Design the belly half of a palm-sized toy dog, 200,000 a year. Datum: centreline on the seam, x rearward, z up, mm.

- Upper half: meets at z=0, rising forward of x=−15 on a 14 radius. Its bosses for 2 mm screws end at x=−14, z=−5 and x=19.2, z=−3.9, y=±6.6.
- Four leg posts, 7.6 across, lie in the seam at x=±15. Each has a 1 mm rubber ring for friction, a shoulder at y=±14.3 and a 9.3 disc from y=±10.5 in to ±9.1.
- Three cells, 11.6 across, from x=−6.6 to 9.6 at z=−5.8, changed from below through a door.
- Contact plates, 8 × 0.4, face the cells at x=−9.4 and 11; feet at z=−8.2. The front one carries a spring, 5.6 across and 5.8 long when free; the rear one has a pip 1.4 high.
- Door nut: M2, at x=17.6, z=−4.2.
- Switch: 4.3 × 8.6, underside at x=−18.2, z=−3.2, with a slider below.
- Two 0.7 leads run to the neck; their joints must feel no tug.

Loads: 67 N sideways on a leg, 26 below its pivot; falls from 850.

Everything is either trapped at the seam or reached from below, so I mould the shell in ABS and draw it straight up and down. The wall is 1.6 mm.

The leg bores are half rounds of 7.8 mm. A 9.2 mm groove squeezes each ring by 0.2 mm, and low 12 mm bosses leave at least 1 mm of wall round it.

The cell bay is 12.2 mm wide with 1.2 mm walls. Contacts drop into T-slots from above. The windows towards the cells have sides leaning 4°, where the mould halves meet, so no slide is needed.

A hexagonal pocket holds the nut, under two lugs that are staked over it. The model shows them staked; the mould must form them upright, 0.6 mm thick and 1.6 mm high, so that it can open and the nut can drop in. A bridge ties its boss to the rear screw wells, which carry a pull on the door into the screws. The body screws sit in 4.6 mm wells.

On the bay's roof a fork with a 0.6 mm slot pinches the two 0.7 mm leads, so a tug stops there. A 0.9 mm deep groove takes the upper shell's locating lip.

The model, in CadQuery:

```python
"""Lower body shell."""

import cadquery as cq
from math import comb, cos, pi, radians, sin, sqrt, tan

WALL = 1.6
RIB = 1.0
DRAFT, PIN_DRAFT, SHUT_OFF = 1.0, 0.7, 4.0  # walls; pins and ribs; edges where the mould's halves meet
GAP = 0.1  # round a piece that is let into another
REACH = 40  # a cut or a rib that runs right through
LIP_HIGH = 0.8
LIP_FROM = 1.0
CLEAR_D = 2.4
WELL_D = 4.6
WELL_WALL = 1.1
SCREW_FLOOR = 1.4
PLAY = 0.2  # of a post in its bore
RING_CORD, RING_SQUEEZE, RING_GROOVE = 1.0, 0.2, 1.3  # O-rings whose friction keeps the pose of the legs
WHEELBASE = 30.0
CHEST_FROM, CHEST_R, CHEST_LONG = -15.0, 14.0, 11.0  # the body's seam rises over the chest in an arc
GIRTH = (-23.7, 0, 25.7, 0, 14.4, 0, 0.17, 1)
BELLY = (GIRTH,
         (-23.0, -7.0, 25.3, -5.9, 14.2, 0, 0.17, 0.4),
         (-19.2, -10.9, 24.4, -8.8, 14.2, -0.26, 0.09, 0),
         (-14.0, -13.7, 14.8, -13.9, 7.7, -0.14, 0, 0),
         (-0.7, -13.9, 2.3, -13.9, 0.8, 0, 0, 0))
BACK = (GIRTH,
        (-23.5, 1.5, 25.2, 8.6, 14.2, 0, 0.17, 0.9),
        (-23.3, 3.0, 20.3, 16.7, 12.7, -0.34, 0.08, 0.8),
        (-23.6, 4.6, 13.5, 12.5, 11.3, -0.59, 0.04, 0.65),
        (-23.6, 6.3, 4.8, 11.2, 11.6, -0.55, 0.03, 0.5),
        (-23.2, 8.1, -1.0, 13.2, 12.5, -0.28, 0.02, 0.35),
        (-22.7, 10.1, -3.5, 16.2, 11.7, -0.05, 0, 0.2),
        (-22.25, 12.39, -7.95, 18.61, 7.8, 0, 0, 0))
SECTIONS = 12
TRUNK_SECTIONS = 22
TURNS = [radians(turn) for turn in range(0, 360, 15)]  # the points round a section
BEARING_D, BEARING_OUT, BEARING_IN, BEARING_CHAMFER = 12.0, 14.2, 10.6, 1.0  # half bores for the legs
LEG_RING_Y = (BEARING_IN + BEARING_OUT) / 2
BODY_SCREWS = ((-14.0, 6.6, -6.4), (19.2, 6.6, -5.3))  # x, y, z of the screw head's seat
CELL_HIGH = 5.4
CELL_COUNT = 3
CELLS_AT = (1.5, 0, -5.8)
CELLS_X = tuple(CELLS_AT[0] + end * CELL_COUNT * CELL_HIGH / 2 for end in (-1, 1))  # minus and plus end of the stack
CONTACT_THICK = 0.4
CONTACT_WIDE = 8.0
CONTACT_Z = (-8.2, 1.6)
PIP_HIGH = 1.4
SPRING_FITTED = 2.8
SPRING_FREE = 5.8
CONTACT_X = CELLS_X[0] - SPRING_FITTED, CELLS_X[1] + PIP_HIGH  # the plates' faces
SLOT_LIP, SLOT_WINDOW, SLOT_PLAY = 0.9, 5.8, 0.2  # T-slots for the plates; the window's width at its foot
BAY_WIDE, BAY_WALL = 12.2, 1.2
GRIP_X, GRIP_Z, GRIP_WIDE, GRIP_SLOT = -1.0, (2.6, 4.8), 3.0, 0.6  # a fork on the bay's roof pinches the neck's two leads, and spares their solder joints
BAY_X, BAY_END = (CONTACT_X[0] + SLOT_PLAY + SLOT_LIP, CONTACT_X[1] - SLOT_PLAY - SLOT_LIP), SLOT_LIP + SLOT_PLAY + CONTACT_THICK + BAY_WALL
DOOR_X, DOOR_TAIL_X, DOOR_TAIL_WIDE, DOOR_CORNER = (-11.5, 13.5), 21.4, 9.0, 1.5
DOOR_FRONT_Z, DOOR_REAR_Z, DOOR_TAIL_Z = -10.7, -9.2, -6.6  # floors of the door's recess
DOOR_SCREW_X = 17.6
TONGUE_WIDE = 5.0
TONGUE_LONG = 2.6
NUT_FLATS, NUT_HIGH, NUT_Z, NUT_BOSS_D, NUT_LUG = 4.0, 1.6, -4.2, 7.0, (2.4, 1.6, 0.6)  # ISO 4032 M2, inside the shell under two staked lugs
SWITCH_X = -18.2
SWITCH_Z = -3.2
SWITCH_SIZE = (4.3, 8.6, 3.5)
SWITCH_TRAVEL = 2.0
SLIDER_SIZE = (4.2, 3.4)
SLIDER_FLANGE = 1.0
SLIDER_WINDOW = SLIDER_SIZE[0] + 2 * GAP, SLIDER_SIZE[1] + SWITCH_TRAVEL + 4 * GAP  # the switch stops before the slider does
LEG_POST_D = 7.6
LEG_DISC_D = 9.3
LEG_DISC = 1.4
Y, Z = cq.Vector(0, 1, 0), cq.Vector(0, 0, 1)
SIDES = (-1, 1)


def blend(rows, t):
    """The row at t, from 0 to 1, along a set of control rows."""
    n = len(rows) - 1
    return [sum(comb(n, k) * t**k * (1 - t) ** (n - k) * size for k, size in enumerate(column)) for column in zip(*rows)]


def chest(x):
    """How far the body's seam has risen at x."""
    return CHEST_R - sqrt(CHEST_R**2 - max(CHEST_FROM - x, 0) ** 2)


def egg_point(row, turn):
    x0, z0, x1, z1, half, egg, full, _ = row
    swell = 1 + full * sin(2 * turn) ** 2
    along = (1 + swell * cos(turn)) / 2
    return cq.Vector(x0 + (x1 - x0) * along, half * sin(turn) * (1 + egg * cos(turn)) * swell, z0 + (z1 - z0) * along)


def skin_point(rows, t, turn):
    row = blend(rows, t)
    return egg_point(row, turn) + Z * (row[-1] * chest(egg_point(GIRTH, turn).x))


def skin_normal(rows, t, turn, step=1e-3):
    """The way that points out of the skin."""
    def across(t, turn):
        return (skin_point(rows, t + step, turn) - skin_point(rows, t, turn)).cross(skin_point(rows, t, turn + step) - skin_point(rows, t, turn - step))

    return across(t, turn).normalized() * (1 if across(0, pi / 2).y > 0 else -1)


def under(rows, t, turn, inset):
    return skin_point(rows, t, turn) - skin_normal(rows, t, turn) * inset


def section_plane(rows, t):
    x0, z0, x1, z1 = blend(rows, t)[:4]
    return cq.Plane((x0, 0, z0), (0, 1, 0), (z1 - z0, 0, x0 - x1))


def flattened(points):
    """An end section, laid flat to close the loft."""
    middle = sum(points, cq.Vector()) * (1 / len(points))
    plane = cq.Plane(middle, normal=(points[0] - points[len(points) // 2]).cross(Y))
    return [p.projectToPlane(plane) for p in points]


def crossing(rows, t, turn, inset):
    """Where a line along the skin, so far under it, passes the plane of section t."""
    plane = section_plane(rows, t)
    for _ in range(8):
        here, ahead = ((under(rows, s, turn, inset) - plane.origin).dot(plane.zDir) for s in (t, t + 1e-4))
        t -= here * 1e-4 / (ahead - here)
    return t


def loop(points):
    """A smooth closed line through the points of a section, in two halves."""
    half = len(points) // 2
    ways = [((points[k + 1] - points[k - 1]) * 8 - (points[k + 2] - points[k - 2])) * (1 / 12) for k in (0, half)]
    return cq.Wire.assembleEdges([
        cq.Edge.makeSpline(run, tangents=ends, parameters=list(range(half + 1)), scale=False)
        for run, ends in ((points[:half + 1], ways), (points[half:] + points[:1], ways[::-1]))])


def trunk(inset=0.0):
    """Belly and back as one solid, up to the top of the neck."""
    lines = []
    for turn in TURNS:
        top = crossing(BACK, 1, turn, inset)
        belly = [under(BELLY, k / SECTIONS, turn, inset) for k in range(SECTIONS, 0, -1)]
        line = cq.Edge.makeSpline(belly + [under(BACK, top * k / SECTIONS, turn, inset) for k in range(1, SECTIONS + 1)])
        lines.append([line.positionAt(k / TRUNK_SECTIONS) for k in range(TRUNK_SECTIONS + 1)])
    rings = [list(points) for points in zip(*lines)]
    return cq.Workplane(obj=cq.Solid.makeLoft([loop(points) for points in [flattened(rings[0])] + rings[1:]]))


def grown(points, by):
    """A closed outline that runs clockwise, moved outward by so much."""
    return [p + Z.cross((after - before).normalized()) * by for before, p, after in zip(points[-1:] + points, points, points[1:] + points[:1])]


def from_above(by=0.0):
    """The body's girth, as points in x and y."""
    girth = [skin_point(BELLY, 0, turn) for turn in TURNS]
    return grown([cq.Vector(p.x, -p.y, 0) for p in girth], by)


def pair(x, y, z):
    return [cq.Vector(x, side * y, z) for side in SIDES]


def pins(spots, way, d, length=REACH, draft=DRAFT):
    """Round bosses, or their holes: d across at each spot, and widening by the draft along way."""
    part = cq.Workplane()
    for spot in spots:
        if draft:
            part = part.union(cq.Solid.makeCone(d / 2, d / 2 + length * tan(radians(draft)), length, spot, way))
        else:
            part = part.union(cq.Solid.makeCylinder(d / 2, length, spot, way))
    return part


def block(xs, ys, zs):
    """A box between two values of each of x, y and z."""
    size = [abs(b - a) for a, b in (xs, ys, zs)]
    return cq.Workplane("XY", origin=(min(xs), min(ys), min(zs))).box(*size, centered=False)


def wide(size):
    return -size / 2, size / 2


def rib(way, at, size, length=REACH, draft=PIN_DRAFT):
    """A block of that size in x and y, widening by the draft from at along way, which is up or down."""
    more = 2 * length * tan(radians(draft))
    return (
        cq.Workplane(cq.Plane(at, (1, 0, 0), way))
        .rect(*size)
        .workplane(offset=length)
        .rect(size[0] + more, size[1] + more)
        .loft()
    )


def rounded(at, size, corner):
    """A level rectangle with round corners, centred on at."""
    return cq.Sketch().rect(*size).vertices().fillet(corner).moved(cq.Location(at))


def below_seam():
    """All that lies under the body's seam."""
    middle, far = CHEST_FROM - CHEST_LONG / 2, CHEST_FROM - CHEST_LONG
    return (
        cq.Workplane("XZ", origin=(0, 2 * REACH, 0))
        .moveTo(CHEST_FROM, 0)
        .threePointArc((middle, chest(middle)), (far, chest(far)))
        .lineTo(-2 * REACH, chest(far))
        .lineTo(-2 * REACH, -2 * REACH)
        .lineTo(2 * REACH, -2 * REACH)
        .lineTo(2 * REACH, 0)
        .close()
        .extrude(4 * REACH)
    )


def body_lip(outer, inner, high, gap):
    """The lip of the body's seam, or its groove: behind the shoulders, with a gap at the hips."""
    front, hips = (gap - WHEELBASE) / 2, WHEELBASE / 2
    return (
        cq.Workplane("XY", origin=(0, 0, -high))
        .spline(from_above(-outer), periodic=True, makeWire=True)
        .spline(from_above(-inner), periodic=True, makeWire=True)
        .extrude(high + GAP)
        .cut(block((front - REACH, front), wide(REACH), wide(REACH)))
        .cut(block((hips - gap / 2, hips + gap / 2), wide(REACH), wide(REACH)))
    )


def at_pivots(part):
    """Four copies of a feature that is built about the y axis, toward the right."""
    copies = cq.Workplane()
    for end in SIDES:
        for side in SIDES:
            copies = copies.union(part.rotate((0, 0, 0), (0, 0, 1), 90 - 90 * side).translate((end * WHEELBASE / 2, 0, 0)))
    return copies


def on_pivots(d, y0, y1):
    """A round on each of the four leg pivots, from y0 out to y1."""
    return at_pivots(cq.Workplane("XZ", origin=(0, y1, 0)).circle(d / 2).extrude(y1 - y0))


def thrust_rooms(d, y, far):
    """Round rooms from the bearings' faces at y to far; each face has draft from the seam."""
    seam = y + d / 2 * tan(radians(DRAFT)) * (1 if far < y else -1)
    room = (
        cq.Workplane("YZ", origin=(-d, 0, 0))
        .polyline([(seam, 0), (2 * y - seam, d), (far, d), (far, -d), (2 * y - seam, -d)])
        .close()
        .extrude(2 * d)
        .intersect(cq.Workplane("XZ", origin=(0, REACH / 2, 0)).circle(d / 2).extrude(REACH))
    )
    return at_pivots(room)


def leg_bosses():
    foot, r = BEARING_IN - 0.8, BEARING_D / 2
    boss = (
        cq.Workplane("XY")
        .moveTo(0, foot)
        .lineTo(r, foot)
        .lineTo(r, LEG_RING_Y - 1)
        .tangentArcPoint((r - BEARING_CHAMFER, BEARING_OUT), relative=False)
        .lineTo(0, BEARING_OUT)
        .close()
        .revolve(360, (0, 0, 0), (0, 1, 0))
    )
    return at_pivots(boss)


def leg_bores():
    """The four bores of the legs, each with a groove for the friction ring and a flat for the leg's shoulder; half in each shell."""
    groove = on_pivots(LEG_POST_D + 2 * (RING_CORD - RING_SQUEEZE), LEG_RING_Y - RING_GROOVE / 2, LEG_RING_Y + RING_GROOVE / 2)
    return (
        on_pivots(LEG_POST_D + PLAY, BEARING_IN - 1, BEARING_OUT + 1)
        .union(groove)
        .union(thrust_rooms(LEG_DISC_D + 4 * GAP, BEARING_OUT, BEARING_OUT + 2))
    )


def disc_rooms():
    return thrust_rooms(LEG_DISC_D + 0.6, BEARING_IN, BEARING_IN - LEG_DISC - 4 * GAP)


def body_room():
    """The inside of the body, less the bearings of the legs."""
    room = trunk(WALL)
    for end in SIDES:
        for at in pair(end * WHEELBASE / 2, BEARING_IN + REACH / 8, 0):
            for way in (Z, -Z):
                room = room.cut(rib(way, at, (BEARING_D - 0.4, REACH / 4), REACH / 2, DRAFT))
    return room.union(disc_rooms())


def door_recess(by=0.0):
    """The room that the door takes in the belly, grown by so much: its plate, and the tail with the screw."""
    part = cq.Workplane()
    lap = 2 * DOOR_CORNER
    for x0, x1, size, top in ((DOOR_X[0], CELLS_AT[0] + lap, BAY_WIDE, DOOR_FRONT_Z),
                              (CELLS_AT[0] - lap, DOOR_X[1], BAY_WIDE, DOOR_REAR_Z),
                              (BAY_X[1] + BAY_END, DOOR_TAIL_X, DOOR_TAIL_WIDE, DOOR_TAIL_Z)):
        ends = [rounded(((x0 + x1) / 2, 0, z), (x1 - x0 + 2 * more, size + 0.4 + 2 * more), DOOR_CORNER + more)
                for z, more in ((top + max(by, 0), by), (top - 8, by + 8 * tan(radians(DRAFT))))]
        part = part.union(cq.Workplane().placeSketch(*ends).loft())
    return part


def bay(side_wall=0.0, end_wall=0.0):
    """The cell bay, open downward; with walls, the tub round it."""
    r, long, lean = BAY_WIDE / 2 + side_wall, BAY_X[1] - BAY_X[0] + 2 * end_wall, 10 * tan(radians(PIN_DRAFT))
    return (
        cq.Workplane("YZ", origin=(BAY_X[0] - end_wall, 0, 0))
        .moveTo(r, CELLS_AT[2])
        .threePointArc((0, CELLS_AT[2] + r), (-r, CELLS_AT[2]))
        .lineTo(-r - lean, CELLS_AT[2] - 10)
        .lineTo(r + lean, CELLS_AT[2] - 10)
        .close()
        .extrude(long)
        .intersect(rib(-Z, (sum(BAY_X) / 2, 0, CONTACT_Z[1]), (long - 0.3, REACH), 17))
    )


def contact_slots():
    """The T-slots in the bay's ends, open to the inside of the body; spring and pip pass through windows in its roof."""
    slots = cq.Workplane()
    for x, way, proud in zip(CONTACT_X, (1, -1), (SPRING_FREE, PIP_HIGH)):
        slot, opening = (rib(Z, (x + way * (reach - CONTACT_THICK) / 2, 0, CONTACT_Z[0]), (reach + CONTACT_THICK, CONTACT_WIDE + 2 * SLOT_PLAY), 12, DRAFT / 2)
                         for reach in (SLOT_PLAY, proud + 2 * SLOT_PLAY))
        # its sides lean, since the mould's halves meet along them
        window = opening.intersect(rib(Z, (x, 0, CONTACT_Z[0]), (REACH, SLOT_WINDOW), 12, SHUT_OFF))
        slots = slots.union(slot).union(window)
    return slots


def nut_lugs(size=NUT_LUG):
    """The two lugs over the door's nut, of that width, reach and height."""
    back, top = NUT_BOSS_D / 2 - 0.4, NUT_Z + NUT_HIGH
    lugs = cq.Workplane()
    for side in SIDES:
        lugs = lugs.union(block((DOOR_SCREW_X - size[0] / 2, DOOR_SCREW_X + size[0] / 2), (side * back, side * (back - size[1])), (top, top + size[2])))
    return lugs


slider_floor = cq.Vector(SWITCH_X, 0, SWITCH_Z - SLIDER_FLANGE - 2 * GAP)
pocket = SWITCH_SIZE[0] + 2 * GAP, SWITCH_SIZE[1] + 2 * GAP
nut = cq.Vector(DOOR_SCREW_X, 0, NUT_Z)

fittings = bay(BAY_WALL, BAY_END).union(door_recess(BAY_WALL))
for x, y, z in BODY_SCREWS:
    fittings = fittings.union(pins(pair(x, y, z + SCREW_FLOOR), -Z, WELL_D + 2 * WELL_WALL, 10))
fittings = fittings.union(pins([nut + Z * NUT_HIGH], -Z, NUT_BOSS_D, NUT_Z + NUT_HIGH - DOOR_TAIL_Z))
x, y, z = BODY_SCREWS[1]  # a bridge ties the nut's boss to the rear screws
fittings = fittings.union(rib(-Z, (x - 0.5, 0, z + SCREW_FLOOR), (WELL_D + 0.5, 2 * y), z + SCREW_FLOOR - DOOR_TAIL_Z))
switch_pocket = cq.Workplane().placeSketch(  # pocket of the switch
    rounded((SWITCH_X, 0, SWITCH_Z + SWITCH_SIZE[2]), (pocket[0] + 2 * RIB, pocket[1] + 2 * RIB), 2 * RIB),
    rounded((SWITCH_X, 0, -12), (pocket[0] + 2 * RIB + 0.3, pocket[1] + 2 * RIB + 0.3), 2 * RIB + 0.15),
).loft()
fittings = fittings.union(switch_pocket).intersect(trunk(WALL / 2)).cut(disc_rooms())

shell = (
    trunk()
    .union(leg_bosses())
    .intersect(below_seam())
    .cut(body_room())
    .cut(body_lip(LIP_FROM - GAP / 2, WALL + 5 * GAP, LIP_HIGH + GAP, BEARING_D + 2 * GAP))
    .union(fittings)
    .cut(leg_bores())
    .cut(bay())
    .cut(door_recess())
    .cut(contact_slots())
    .cut(block((DOOR_X[0] - TONGUE_LONG - GAP, BAY_X[0] + 0.5), wide(TONGUE_WIDE + 0.6), (DOOR_FRONT_Z - GAP, CONTACT_Z[0])))
)
for x, y, z in BODY_SCREWS:
    shell = shell.cut(pins(pair(x, y, z), -Z, WELL_D, 10)).cut(pins(pair(x, y, z - 1), Z, CLEAR_D, SCREW_FLOOR + 1, 0))
x, y, _ = BODY_SCREWS[1]  # the rear wells are open to the door
shell = shell.cut(rib(-Z, (x - 0.3, 0, DOOR_TAIL_Z), (WELL_D - 1, 2 * y - 1), 10))
shell = shell.cut(pins([nut], -Z, CLEAR_D, NUT_Z - DOOR_TAIL_Z, SHUT_OFF))
# pocket of the nut
shell = shell.cut(cq.Workplane("XY", origin=nut.toTuple()).polygon(6, (NUT_FLATS + GAP) / cos(pi / 6)).extrude(NUT_HIGH))
shell = shell.union(nut_lugs())

# the leads' fork
(floor, top), half, slot = GRIP_Z, GRIP_WIDE / 2, GRIP_SLOT / 2
prong = [(half, CONTACT_Z[1] - BAY_WALL / 2), (half, top), (2 * slot, top), (slot, top - 0.5), (slot, floor)]
fork = (
    cq.Workplane("YZ", origin=(GRIP_X - BAY_WALL / 2, 0, 0))
    .polyline(prong + [(-y, z) for y, z in prong[::-1]])
    .close()
    .extrude(BAY_WALL)
)
shell = (
    shell.union(fork)
    .cut(rib(Z, slider_floor, pocket, 6))
    .cut(rib(-Z, slider_floor, SLIDER_WINDOW, 10))
)

result = shell
```
